- Leads cables up behind a standing servo drive to the motor's plugs and to a junction box on top.
- Datum: the drive's axis and the cover face that it stands on.
- Supports: four steel tabs with M4 threads, 94 and 206 mm up, 31.8 mm either side. Their rear faces are 78 mm behind the axis.
- Plugs: two, together 54 mm wide, from 226 to 337 mm up. They must pull off straight to the rear.
- Junction box: about 220 g, its body from 338 mm up; two M4 screws 323 mm up, 33.5 mm either side.
- Six lines, 3 to 8.5 mm thick, rise from below the cover face within 19 mm of the middle. They must be tied down. Four of them leave for the box's sockets over the edge of one flange, 134 to 164 mm up.
- The whole drive rides on an axis that stops at 8 m/s².
- 50 a year.

The duct carries little more than its lines and a small box, so 1.5 mm galvanised sheet is enough. It is cut flat and bent into a channel 84 mm wide with 12 mm flanges. These point toward the motor and shield the lines from the side.

It is 364 mm long, from 26 mm below the cover face to the box's body. The floor lies against the tabs, so the lines run between it and the drive.

A closed floor would trap the plugs. From 192 mm up it is therefore open, 56 mm wide, right to the top edge. Two strips, 14 mm wide with their flanges, remain beside the opening. They carry the upper tab screws and the box. The lower end of the opening has 4 mm corner radii.

Two pairs of holes, 42 mm apart, let cable ties pass through the floor and round the lines.

The bare sheet edges would chafe the lines. Two clip-on edge strips, each 72 mm long, must therefore be fitted before the lines go in: one on the floor's lower end, and one on the flange that the four lines cross, from 113 to 185 mm up.

CAD program (CadQuery, mm):

```python
"""Cable duct.

x runs up from its lower end, 26 mm below the cover face; y runs across from the middle;
z runs toward the motor from the floor's rear face, 79.5 mm behind the drive's axis.
"""

import math
import cadquery as cq

CLEARANCE = {4: 4.5, 5: 5.5, 6: 6.6, 8: 9}


def pm(v, about=0):
    return about - v, about + v


def grid(xs, ys):
    return [(x, y) for x in xs for y in ys]


BIG_MOTOR_FLANGE_T = 12
BIG_MOTOR_CIRCLE = 90
BELL_L = 100
FLANGE_T = 10
GEAR_L = 80
ADAPTER_T = 33
ADAPTER_SEAT = 3
TROUGH_W = 84
TROUGH_H = 12
TROUGH_T = 1.5
DUCT_L = 364
DUCT_AT = -26
TAB_DROP = 16
PLUG_WAY, BOX_EAR = (218, 56), (29, 38)  # from here up the duct is open so wide behind the motor's plugs; the junction box's ears
STRAP_AT = (30, 165)
STRAP_Y = 21


def channel(length, high=TROUGH_H, t=TROUGH_T):
    inside = (
        cq.Workplane("XY", origin=(0, 0, t))
        .box(length, TROUGH_W - 2 * t, high - t, centered=(False, True, False))
        .edges("|X and <Z")
        .fillet(t)
    )
    return (
        cq.Workplane("XY")
        .box(length, TROUGH_W, high, centered=(False, True, False))
        .edges("|X and <Z")
        .fillet(2 * t)
        .cut(inside)
    )


WINDOW_R = 4
MOTOR_AT = BELL_L + GEAR_L - ADAPTER_SEAT + ADAPTER_T
TAB_Y = BIG_MOTOR_CIRCLE / 2 * math.sin(math.pi / 4)
TAB_LEVELS = (BELL_L + FLANGE_T, MOTOR_AT + BIG_MOTOR_FLANGE_T)
DUCT_HOLES = (
    grid([z - TAB_DROP - DUCT_AT for z in TAB_LEVELS], pm(TAB_Y))
    + grid([DUCT_L - 15], pm(sum(BOX_EAR) / 2))
    + grid(STRAP_AT, pm(STRAP_Y))
)

holes = cq.Workplane("XY").pushPoints(DUCT_HOLES).circle(CLEARANCE[4] / 2).extrude(TROUGH_T)

plug_way = (
    cq.Workplane("XY", origin=(PLUG_WAY[0], 0, 0))
    .box(DUCT_L, PLUG_WAY[1], TROUGH_T, centered=(False, True, False))
    .edges("|Z and <X")
    .fillet(WINDOW_R)
)

result = channel(DUCT_L).cut(holes).cut(plug_way)
```
